Fingers must be kept out of the linkage of a hand-held rescue tool, by a cover that gives when it is knocked. Distances run back from the blades' pivot, on the tool's axis. Two blade ears swing in one plane within 116 mm of the pivot, and they and their pins are 46 mm thick. The body between them is 96 mm round with flats 84 mm apart, and from 190 mm it is a 100 mm round barrel, over whose rear end the cover can be fitted. The pivot's nut and bolt head reach back 20 mm. A handle plate lies 52.5 mm from the axis, on four 12 mm spacers in a 26 mm square centred at 150 mm; its tubes pass 77 mm to either side. The cover must be easy to see, and stand rain, oil and -20 to 55 °C. 500 a year.

A cover that is struck and bent wants rubber, and chloroprene stands weather and oil. It is compression moulded in orange. Measured square to the axis, the wall is 2.75 mm at the mouth and the collar; between them the flat faces of the wings thin to about 2.1 mm, some 100 mm behind the pivot.

The shape follows the moving ears. At the mouth, 20 mm behind the pivot, two flat wings make it 244 mm wide; they are 54.5 mm deep inside, for a linkage 46 mm thick. Backwards the wings shrink into a round collar, so the handle's tubes stay clear and the core draws out through the mouth.

The collar is 99.5 mm inside, a light stretch on the 100 mm barrel, and ends at 218 mm, so 28 mm of it sits there. Outside it measures 105 mm and just reaches the handle plate. Four 12 mm holes let the spacers through, and these keep the guard from sliding or turning without screws of its own.

The part in FreeCAD (millimetres):

```python
"""Guard. Z runs forward from the blades' pivot, so distances back are negative."""

import FreeCAD as App
import Part
from FreeCAD import Vector
from math import cos, radians, sin, sqrt

BARREL_D = 100
GUARD_TOP, GUARD_END, GUARD_WALL, GUARD_D = -20, -218, 2.75, BARREL_D + 5
WING_X, WING_Y, WING_R, WING_BLEND, FUNNEL_TOP, FUNNEL_END = 122, 30, 11, 22, -37, -139
HANDLE_Z = -150
SPACER_D = 12
HANDLE_SCREWS = [(x, z) for x in (13, -13) for z in (13, -13)]


def polar(radius, bearing):
    return (radius * cos(radians(bearing)), radius * sin(radians(bearing)))


def on_circle(centre, radius, bearing):
    u, v = polar(radius, bearing)
    return (centre[0] + u, centre[1] + v)


def guard_section(z, wall):
    """The guard's outline at a height: a circle at the collar, which grows two flat wings toward the mouth."""
    ease = lambda t: 0 if t < -12 else t if t > 12 else (t + 12) ** 2 / 48
    share = (ease(z - FUNNEL_END) - ease(z - FUNNEL_TOP)) / (FUNNEL_TOP - FUNNEL_END)
    r, x, y, corner = GUARD_D / 2 - wall, WING_X - wall, WING_Y - wall, WING_R - wall
    blend = (sqrt((GUARD_D / 2 + WING_BLEND) ** 2 - (WING_Y + WING_BLEND) ** 2), WING_Y + WING_BLEND)
    wing = [(x, 0), (x, (y - corner) / 2), *[on_circle((x - corner, y - corner), corner, a) for a in (0, 30, 60, 90)],
            *[(x - corner - (x - corner - blend[0]) * f, y) for f in (0.15, 0.4, 0.7, 1)], on_circle(blend, WING_BLEND + wall, 247)]
    collar = [polar(r, a) for a in (0, 8, 16, 20, 24, 27, 29, 31, 33, 35.5, 39.5)]
    quarter = [(cx + share * (wx - cx), cy + share * (wy - cy)) for (cx, cy), (wx, wy) in zip(collar, wing)] + [polar(r, a) for a in (45, 53, 64, 77)]
    half = quarter + [(0, r)] + [(-u, v) for u, v in quarter[:0:-1]]
    points = [Vector(u, v, z) for u, v in half] + [Vector(-u, -v, z) for u, v in half]
    outline = Part.BSplineCurve()
    outline.interpolate(Points=points, PeriodicFlag=True, Parameters=[float(i) for i in range(len(points) + 1)])
    return Part.Wire([outline.toShape()])


def guard_shape(wall):
    sections = [guard_section(GUARD_END + (GUARD_TOP - GUARD_END) * k / 22, wall) for k in range(23)]
    return Part.makeLoft(sections, True, False, False, 8)  # solid, not ruled, not closed, degree up to 8


def guard_holes():
    return [
        Part.makeCylinder(SPACER_D / 2, 70, Vector(x, GUARD_D / 2 - 10, HANDLE_Z + z), Vector(0, 1, 0))
        for x, z in HANDLE_SCREWS
    ]


guard = guard_shape(0).cut(guard_shape(GUARD_WALL)).cut(guard_holes())

result = guard
Part.show(result)
```
